A small drone camera, 19 to 20 mm wide, hangs between two of these, which cushion it and let it tilt by hand until its own M2 side screws are tightened. Measured outward from the camera's middle, a fixed carrier with a round 13 mm bore fills 10.8 to 12.3 mm, with flush screws 9 mm above and below the tilt axis; beyond it, with room out to 14.7 mm, lies a loose 1 mm plate that takes the camera screws' heads and has 1.5 mm holes 7.1 mm fore and aft, and fixed lugs of 2 mm radius, also 9 mm above and below, which must end the tilt at 45 degrees each way. Make 600 a year, the same for both sides and for cameras of different depth.

Cushion, bearing and brake can be one piece of silicone, 60 Shore A, that buttons into the carrier like a grommet.

Its neck is 13.4 mm across in the 13 mm bore, so it turns with friction and no rattle. Tightening the camera's screws squeezes it and swells the neck, which locks the tilt; the holding torque is still to be tested.

Two wings, 0.7 mm thick, fold through the bore and spread behind it. They reach 9 mm from the axis and meet the lugs at 45 degrees.

The inner face is 21 x 16 mm, notched near the carrier's screws. A pair stands 18.8 mm apart, so a 19 mm camera is nipped. The neck is 0.7 mm longer than the bore, which lets each face move out for a 20 mm one.

Pegs 1.8 mm thick grip the outer plate. Three slots give two camera positions, 6 mm apart. Compression moulding with a split plate forms the neck.

The part in build123d (millimetres):

```python
"""Camera damper."""

import functools
import math
from build123d import *

SIDE_T = 1.5
M2_HOLE = 2.2
INSIDE_R = 1.2  # fillet between the wings and the hub
CAMERA_W = 19  # micro FPV cameras, 19 to 20 wide
TILT_RANGE = 45  # each way from level, so that every piece serves both sides
CHEEK_X = 11.5
CHEEK_T = 4
FLOOR_T = 0.8
CLAMP_R = 9
LUG_R = 2
HOLDER_BORE = 13
DAMPER_FACE, DAMPER_NOTCH_R, DAMPER_CORNER = (21, 16), 2, 1  # the notches pass the clamp screws
DAMPER_GRIP, DAMPER_NIP = 0.2, 0.1  # a side: of its neck by the holder, and of its face by a 19 mm camera
DAMPER_SLIDE = 0.7  # its room to slide outward in the holder, of which a 20 mm camera takes 0.6
WING_R, WING_CORNER, WING_T = 9, 1.5, 0.7
PLATE_T = 1
PEG_X, PEG_HOLE, PEG_GRIP = 7.1, 1.5, 0.3
PLATE_Z = FLOOR_T + DAMPER_SLIDE
LUG_T = PLATE_Z + PLATE_T + WING_T
FACE_Z = CHEEK_X + CHEEK_T - CAMERA_W / 2 + DAMPER_NIP
CAMERA_SLOTS, CAMERA_SLOT_L = [(-2.6, 2.8), (-2.6, -2.8), (3.4, 0)], 4.2  # M2 camera screws; a deep camera takes the front slots
LUGS = [(0, CLAMP_R), (0, -CLAMP_R)]
PEGS = [(PEG_X, 0), (-PEG_X, 0)]


def kinks(sketch):
    """The vertices at which two edges meet at an angle."""
    def headings(vertex):
        return [edge.tangent_at(t) for edge in sketch.edges() for t in (0, 1) if (edge @ t - Vector(vertex)).length < 1e-4]
    return [v for v in sketch.vertices() if headings(v)[0].cross(headings(v)[-1]).length > 0.01]


def winged_hub(hub_r, inset=0):
    """A hub with a wing fore and aft; with no inset, the wings' corners meet the fixed lugs at the ends of the tilt."""
    reach = WING_R - WING_CORNER
    to_lug = math.degrees(math.acos((reach ** 2 + CLAMP_R ** 2 - (LUG_R + WING_CORNER) ** 2) / (2 * reach * CLAMP_R)))
    half = 90 - TILT_RANGE - to_lug
    with BuildLine() as spine:
        CenterArc((0, 0), reach, -half, 2 * half)
    with BuildSketch() as sketch:
        Circle(hub_r)
        with PolarLocations(0, 2):
            SlotArc(spine.wire(), 2 * (WING_CORNER - inset))
        fillet(kinks(sketch), INSIDE_R)
    return sketch.sketch


def camera_slots():
    with BuildSketch() as sketch:
        with Locations(*CAMERA_SLOTS):
            SlotOverall(CAMERA_SLOT_L, M2_HOLE)
    return sketch.sketch


@functools.cache
def make_camera_damper():
    """A grommet of 60 Shore A: pegs, wings, a neck for the holder, and a face for the camera.

    The origin is on the tilt axis, 15.5 out from the camera's middle; z runs toward the camera, and x aft.
    """
    neck_r, wing_z, face_from = HOLDER_BORE / 2 + DAMPER_GRIP, PLATE_Z + PLATE_T, LUG_T + SIDE_T + DAMPER_SLIDE
    with BuildPart() as damper:
        with BuildSketch(Plane.XY.offset(wing_z)):
            add(winged_hub(neck_r))
        extrude(amount=WING_T)
        with BuildSketch(Plane.XY.offset(LUG_T)):
            Circle(neck_r)
        extrude(amount=face_from - LUG_T)
        with BuildSketch(Plane.XY.offset(face_from)) as face:
            SlotOverall(*DAMPER_FACE)
            with Locations(*LUGS):
                Circle(DAMPER_NOTCH_R, mode=Mode.SUBTRACT)
            fillet(kinks(face), DAMPER_CORNER)
        extrude(amount=FACE_Z - face_from)
        with BuildSketch(Plane.XY.offset(wing_z)):
            with Locations(*PEGS):
                Circle((PEG_HOLE + PEG_GRIP) / 2)
        extrude(amount=-PLATE_T)
        extrude(camera_slots(), FACE_Z, mode=Mode.SUBTRACT)
    return damper.part


result = make_camera_damper()
```
